- First reduction of a slow travel drive, and also its overload slip: the wheel must turn on its hub when the load reaches 21 N m.
- Datum: the worm's axis, crossing 50 mm from the wheel's axis at a right angle.
- Worm: hardened steel, one start, left-hand, module 2, pitch diameter 56 mm, lead angle 2.05 degrees, 152 rpm. Ratio 22:1.
- Hub: steel, 19.9 mm across, with a 38 mm shoulder 8 mm to one side of the datum.
- A 40 mm steel washer, which turns with the hub, presses on the wheel's other face with 6.3 kN.
- The space round the wheel is 53 mm across.
- Oil bath.
- Volume: 200 a year.

This wheel rubs in four places: on the worm, and on both side faces and in the bore whenever it slips. Phosphor bronze suits all four against steel.

The bore is a plain 20 mm with no key, because the squeezed faces carry the torque. On the 38 mm shoulder the pressure is 6,300 / 729 = 8.6 MPa. Shoulder and washer share the 21 N m at mean radii of 14.9 and 15.7 mm, which needs a friction of 21 / (6,300 x 0.0306) = 0.11 on both. The wheel is 16 mm wide, centred on the worm.

Its 22 teeth are throated to follow the worm, which spreads the contact; at slip the tooth force is 21 / 0.022 = 950 N. The outside is 49.6 mm, so 1.7 mm stays free all round.

The rim is turned first. The gaps are then hobbed, with a left-hand hob of the worm's form, 61 mm across, fed straight in. A form cutter, gap by gap, would leave the flanks too full toward both faces, and 200 wheels a year justify the hob.

The model, in CadQuery:

```python
"""Feed wheel. It turns about z; the worm's axis runs along y at x = 50, z = 115, and the hub's shoulder is at z = 107."""

import math
import cadquery as cq

EDGE = 0.5  # chamfer on turned edges
PRESSURE_ANGLE = 20
SPINDLE_AT = (115, -2)
WORM_W = 48
FEED_M = 2
FEED_TEETH = 22
WORM_BACKLASH = 0.2
FEED_LEAD = 2.05
FEED_FACE = 16
FEED_BACK = SPINDLE_AT[0] + FEED_FACE / 2
SLIP_D = 20


def polar(r, angle):
    return (r * math.cos(math.radians(angle)), r * math.sin(math.radians(angle)))


def worm_d(module, teeth, lead, centres):
    """Pitch diameter of the worm that meshes with that wheel."""
    axial = module / math.cos(math.radians(lead))
    return 2 * centres - axial * teeth


FEED_WORM_D = worm_d(FEED_M, FEED_TEETH, FEED_LEAD, WORM_W - SPINDLE_AT[1])
SIDES = (-1, 1)


def involute(angle):
    return math.tan(angle) - angle


def base_r(module, teeth, pressure, helix=0):
    lean = math.cos(math.radians(helix))
    return module * teeth / 2 / lean * math.cos(math.atan(math.tan(math.radians(pressure)) / lean))


def half_tooth(r, module, teeth, shift, backlash, pressure, helix=0):
    """Half the angle of an involute tooth at that radius; under the base circle its flank is radial."""
    pitch_r, base = module * teeth / 2 / math.cos(math.radians(helix)), base_r(module, teeth, pressure, helix)
    at_pitch = (math.pi / 2 + 2 * shift * math.tan(math.radians(pressure))) / teeth - backlash / 2 / pitch_r
    return math.degrees(at_pitch + involute(math.acos(base / pitch_r)) - involute(math.acos(min(1, base / r))))


def gear_tip_d(module, teeth, shift=0, helix=0):
    return module * (teeth / math.cos(math.radians(helix)) + 2 + 2 * shift)


def throat(wheel_):
    """A worm wheel's turned rim, as (radius, z): its edge, where the throat begins and the throat's floor. The wheel is (module, teeth, lead, worm, face, middle)."""
    module, teeth, lead, worm_d, face, middle = wheel_
    floor, hollow, rise = gear_tip_d(module, teeth, 0, lead) / 2, worm_d / 2 - module, 0.4 * module
    return (floor + rise, middle + face / 2), (floor + rise, middle + math.sqrt(hollow**2 - (hollow - rise) ** 2)), (floor, middle)


def worm_gap(wheel_, along, points=7):
    """A worm wheel's gap, that far from its middle, where the worm's curve lifts it as a profile shift does: the angle of its centre line, and its flank as (radius, half angle) from the root up."""
    module, teeth, lead, worm_d, _, _ = wheel_
    edge, _, floor = throat(wheel_)
    reach = worm_d / 2 + 1.25 * module
    rise = reach - math.sqrt(reach**2 - along**2)
    root = floor[0] - 2.25 * module + rise
    radii = [root + (edge[0] + 0.15 - root) * k / (points - 1) for k in range(points)]
    twist = math.degrees(2 * along * math.sin(math.radians(lead)) / module / teeth)
    return twist, [(r, 180 / teeth - half_tooth(r, module, teeth, rise / module, WORM_BACKLASH, PRESSURE_ANGLE, lead)) for r in radii]


def worm_wheel(wheel_):
    """The throated rim of a worm wheel, with a tooth on +x."""
    _, teeth, _, _, face, middle = wheel_
    edge, lip, floor = throat(wheel_)
    sections = []
    for along in ((face / 2 + 0.2) * k / 3 for k in range(-3, 4)):
        twist, flank = worm_gap(wheel_, along)
        left, right = ([polar(r, side * half) for r, half in flank] for side in SIDES)
        sections.append(
            cq.Workplane("XY", origin=(0, 0, middle + along))
            .transformed(rotate=(0, 0, twist))
            .spline(left)
            .threePointArc((flank[-1][0], 0), right[-1])
            .spline(right[::-1])
            .threePointArc((flank[0][0], 0), left[0])
            .close()
            .val()
        )
    gap = cq.Solid.makeLoft(sections)
    gaps = cq.Workplane("XY").polarArray(0, 180 / teeth, 360, teeth).eachpoint(lambda loc: gap.moved(loc))

    other_edge, other_lip = ((r, 2 * middle - z) for r, z in (edge, lip))
    rim = (
        cq.Workplane("XZ")
        .polyline([lip, edge, (0, edge[1]), (0, other_edge[1]), other_edge, other_lip])
        .threePointArc(floor, lip)
        .close()
        .revolve(360, (0, 0), (0, 1))
    )
    return rim.cut(gaps)


FEED_WHEEL = (FEED_M, FEED_TEETH, -FEED_LEAD, FEED_WORM_D, FEED_FACE, SPINDLE_AT[0])
FEED_FRONT = FEED_BACK - FEED_FACE

bore = (
    cq.Workplane("XZ")
    .polyline(
        [
            (0, FEED_FRONT),
            (SLIP_D / 2 + EDGE, FEED_FRONT),
            (SLIP_D / 2, FEED_FRONT + EDGE),
            (SLIP_D / 2, FEED_BACK - EDGE),
            (SLIP_D / 2 + EDGE, FEED_BACK),
            (0, FEED_BACK),
        ]
    )
    .close()
    .revolve(360, (0, 0), (0, 1))
)

result = worm_wheel(FEED_WHEEL).cut(bore)
```
